A driverless greenhouse cart has a narrow welded steel frame and a wide body. This part reaches out from the frame to carry a castor or a wheel arm's pivot, and to hold the cover's side.

Distances are from the cart's middle plane:
- Inner neighbour: the outer face of a steel side member at 235 mm, from 147 to 187 mm above the floor. Its edges are rounded to 4 mm, so it is flat from 151 to 183 mm.
- Outer neighbour: a 6 mm steel plate, 38 mm square, whose inner face lies at 390 mm. It takes the cover's screw in an M6 hole right through it.
- Below four of the six: a 40 mm square castor leg centred at 366 mm, meeting the part 147 mm above the floor.
- Below the other two: a steel clevis for the wheel arm, 87 mm long and 40 mm wide, centred at 274 mm at the same height, with a lighter load.
- Worst load: 1,300 N upward, up to 22 mm outboard of the leg's middle, when someone steps on a rear corner of the laden cart.
- Humid air, dripping water.
- 600 a year.

The job is a short cantilever between two fixed faces, so the length is 390 - 235 = 155 mm. Square steel tube, 40 x 40 x 2, matches the height of the side member and gives the castor leg a seat of its own width, flat over the middle 32 mm. It is sawn square and welded, which needs no tooling. The tube's edges are rounded to 4 mm, like the side member's. So the outrigger's top and bottom walls at the side member, and two of the leg's walls under the outrigger, stand over a rounded edge, with a gap that grows from 0.5 mm at the wall's inside to 4 mm at its outside. The weld must fill that groove to at least the wall's 2 mm.

The bending moment at the side member is 1,300 N x 153 mm = 199 N m. With a section modulus of about 3,500 mm³ that makes 57 MPa, far below the 235 MPa yield. The wall is chosen for easy welding more than for strength.

Welding closes both ends, all but the M6 hole in the outer plate, and that is plugged to keep spatter and powder off its thread. Trapped air would then blow through the last of the weld, so a 5 mm vent is drilled at half length. It sits at mid-height of a side wall, where bending stress is nearly nil and dripping water doesn't fall straight in. Powder coat goes on after welding.

The part in CadQuery (millimetres):

```python
"""Outrigger. z runs outward from the side member's face, 235 from the cart's middle plane; as fitted, x is upright and x = 0 lies 167 above the floor."""

import cadquery as cq

BODY_W = 800
SKIN = 2
SHIM_T = 2
TUBE, WALL = 40, 2
SIDE_X = 215
CAP_T, VENT = 6, 5
FRAME_OUT = SIDE_X + TUBE / 2
OUTRIGGER_L = BODY_W / 2 - SKIN - SHIM_T - CAP_T - FRAME_OUT


def tube(w, h, wall, length):
    bore = (
        cq.Workplane("XY")
        .rect(w - 2 * wall, h - 2 * wall)
        .extrude(length)
        .edges("|Z")
        .fillet(wall)
    )
    return (
        cq.Workplane("XY")
        .rect(w, h)
        .extrude(length)
        .edges("|Z")
        .fillet(2 * wall)
        .cut(bore)
    )


def vented_tube(length):
    vent = (
        cq.Workplane("XZ", origin=(0, -TUBE / 2, length / 2))
        .circle(VENT / 2)
        .extrude(-WALL)
    )
    return tube(TUBE, TUBE, WALL, length).cut(vent)


def make_outrigger():
    return vented_tube(OUTRIGGER_L)


result = make_outrigger()
```
